The two lift rams of a forklift mast stand on a cross-piece that also ties the lower ends of the outer rails; each ram, 57 mm in diameter, pushes down with up to 28.6 kN and is held from below by one M12 screw. With x measured back from the rails' rear faces and y from the centre, the rails are channels 114 mm deep and 41 mm wide, open towards the centre, with their outer faces at y = ±325 mm, the rams stand at x = 39 and y = ±294, the truck's side plates are at y = ±396, and a draw-wire encoder needs two M5 threads at y = −88 and x = −104 and 6. When the mast is lowered, the inner rails, out to y = ±235 and back to x = 0, come down just below the top of this piece, which must end level with the rails; 200 are needed a year, for use at −25 °C.

Each ram stands behind its rail, so its force tries to bend the foot away from the rail. I use 31.75 mm S355 of grade J2, for toughness in the cold, flame cut, with arms that wrap each rail along its outer face and behind its rear flange.

The seam along the rail is about 104 + 41 mm long on each side. Its top edge is bevelled 12 mm and welded from above. The ram's rim starts 10 mm behind the rail and so overlaps the bevel by 2 mm; the weld must be dressed flush there, or the ram will not stand flat. Mean shear is 28,600/(145 × 12) = 16 MPa. Bending adds more: the seam's centre lies 37 mm ahead of the rail's rear face, 76 mm from the ram, and its second moment as a line is 175,000 mm³. That gives 28,600 × 76 × 37/(175,000 × 12) = 38 MPa, so 54 MPa at the rear, against about 200 MPa at which S355 yields in shear. The rams also stand 25 mm inside the seams' centres, which bends the bar below: 28,600 × 25/12,600 = 57 MPa. The arm beside the rail is bent hardest: it is only 40 mm wide and carries the ram's moment about the rail's rear face, 28,600 × 39/6,720 = 166 MPa, against 345 MPa at which S355 this thick yields.

A 75 mm wide bar joins the two sides, 86 mm behind the rails. This leaves the middle open for the inner rails to drop in. A 50 mm wide tongue reaches forward from the bar to carry the encoder, with blind threads so that no water runs through.

The arms end at y = ±365, 31 mm inside the side plates. The ram holes are 13.5 mm. Two 6.6 mm holes in the bar hold the plate down while its edges and bevels are routed.

CAD program (CadQuery, mm):

```python
"""Mast foot. The rams stand on it. It lies flush with the rails' ends, and is welded to them from above, in a bevel.

The origin is on the underside, midway between the rams, 38.7 behind the rails' rear faces.
The x values below count from the truck's load axle; the rails' rear faces are at RAIL_BACK.
"""

import math
import cadquery as cq

T32 = 31.75
PITCH = {3: 0.5, 4: 0.7, 5: 0.8, 6: 1, 8: 1.25, 10: 1.5, 12: 1.75, 16: 2, 20: 2.5}
CLEAR = {3: 3.4, 4: 4.5, 5: 5.5, 6: 6.6, 8: 9, 10: 11, 12: 13.5, 16: 17.5, 20: 22}
RAIL_D = 114.3
RAIL_X = 25
RAIL_BACK = RAIL_X + RAIL_D
OUTER_Y = 325
FOOT_BEVEL = 12
RAM_X = 178
RAM_Y = 294
FORK_ENCODER_AT = (90, -88)
SIDES = (-1, 1)


def at(x, y, z=T32 / 2):
    """Selects the edge with its middle at (x, y, z); by default an upright edge of the plate."""
    return cq.selectors.NearestToPointSelector((x, y, z))


def blind_thread(d, deep):
    """A tapped hole down from the top face, drilled three pitches deeper than its thread."""
    core, floor = round(d - PITCH[d] + 0.01, 1) / 2, deep + 3 * PITCH[d]
    tip = floor + core / math.tan(math.radians(59))
    return (
        cq.Workplane("XZ", origin=(0, 0, T32))
        .polyline([(0, 0), (d / 2, 0), (d / 2, -deep), (core, -deep), (core, -floor), (0, -tip)])
        .close()
        .revolve(360, (0, 0), (0, 1))
    )


FORK_ENCODER_HOLES = [(FORK_ENCODER_AT[0] + s * 55, FORK_ENCODER_AT[1]) for s in SIDES]
TIE_HOLE = (260, 285)  # the foot is screwed down by these while its edges and bevels are cut
FOOT_SEAM = [(35, OUTER_Y), (RAIL_BACK, OUTER_Y), (RAIL_BACK, 255)]

# one half of the foot, with its weld bevel and holes
half = (
    cq.Workplane("XY")
    .polyline([(300, 0), (300, 290), (245, 365), (35, 365), *FOOT_SEAM, (225, 255), (225, 0)])
    .close()
    .extrude(T32)
    .edges(at(300, 290) + at(245, 365))
    .fillet(20)
    .edges(at(35, 365))
    .fillet(10)
    .edges(at(225, 255))
    .fillet(15)
    .edges(at((35 + RAIL_BACK) / 2, OUTER_Y, T32) + at(RAIL_BACK, (OUTER_Y + 255) / 2, T32))
    .chamfer(FOOT_BEVEL)
    .faces(">Z")
    .workplane(origin=(0, 0, T32))
    .pushPoints([(RAM_X, RAM_Y)])
    .hole(CLEAR[12])
    .pushPoints([TIE_HOLE])
    .hole(CLEAR[6])
)

# the tongue for the fork encoder
tongue = (
    cq.Workplane("XY")
    .center((24 + 260) / 2, FORK_ENCODER_AT[1])
    .rect(260 - 24, 50)
    .extrude(T32)
    .edges("|Z")
    .fillet(10)
)

foot = half.mirror("XZ", union=True).union(tongue)
for x, y in FORK_ENCODER_HOLES:
    foot = foot.cut(blind_thread(5, 12).translate((x, y, 0)))

result = foot.translate((-RAM_X, 0, 0))
```
